We need a hand grip for a scooter's bar. The bar is anodised aluminium tube, 22.2 mm outside, and its last 131 mm are straight; inboard of that it bends. One part has to serve both ends.

Hands up to about 100 mm wide push, pull and lean on it, with up to 500 N on each. It must not turn or slide off in rain, and it has to feel secure to a wet or gloved hand. The tube's cut end must be covered, bluntly enough that a fall against it does little harm. It goes on by hand or with compressed air, without fasteners.

Expect sun, sweat and knocks on the ground whenever the scooter falls over. Two per scooter make 100,000 a year.

A soft moulding that grips by its own stretch needs no fasteners, so the material is TPE and the bore is 21.6 mm, 0.6 mm under the tube.

The grip is 119.5 mm long and covers 114.5 mm of the straight, which leaves it clear of the bend. Its closed end is 5 mm thick over the tube's edge, with a 3 mm hole that lets air out as it goes on.

The section is an oval, so the hand feels its position and can resist turning. It grows from about 28 mm across at the inner end to 41 x 30 mm at the outer one, which keeps the hand from slipping off and makes the end blunt. A 30 mm collar marks the inner end. Eight slanting grooves, 0.7 mm deep, give a wet hand some hold and leave about 2.5 mm of wall.

The oval is symmetrical, so one mould serves left and right. Its core slides out of the open end.

The part in CadQuery (millimetres):

```python
"""Grip."""

import cadquery as cq

BAR_D = 22.2
GRIP = ((0, 14.2, 14), (20, 14.2, 14), (50, 17, 16.2), (80, 18.2, 15.5), (104, 19, 14.6), (119, 20.5, 15))  # along, half depth, half height
GRIP_END = 5
GRIP_COLLAR = (30, 12)
GRIP_GROOVES = (22, 27, 32, 56, 67, 78, 89, 100)


def grip_body(inset):
    sections = [
        cq.Wire.makeEllipse(
            depth - inset,
            height - inset,
            cq.Vector(0, 0, z),
            cq.Vector(0, 0, 1),
            cq.Vector(1, 0, 0),
        )
        for z, depth, height in GRIP
    ]
    return cq.Workplane(obj=cq.Solid.makeLoft(sections))


def grip_bore():
    r, end = BAR_D / 2, GRIP[-1][0]
    bore = cq.Workplane("XY", origin=(0, 0, -1)).circle(r - 0.3).extrude(end - GRIP_END + 1)
    return bore.union(cq.Workplane("XY").circle(1.5).extrude(end))


grip = grip_body(0).edges(">Z").fillet(2)

core = grip_body(0.7)
groove = cq.Workplane("XY").box(60, 60, 1.2).rotate((0, 0, 0), (0, 1, 0), 15)
for z in GRIP_GROOVES:
    grip = grip.cut(groove.translate((0, 0, z)).cut(core))

collar = (
    cq.Workplane("XY", origin=(0, 0, -0.5))
    .circle(GRIP_COLLAR[0] / 2)
    .extrude(GRIP_COLLAR[1] + 0.5)
    .edges("%CIRCLE")
    .fillet(1)
)

result = grip.union(collar).cut(grip_bore())
```
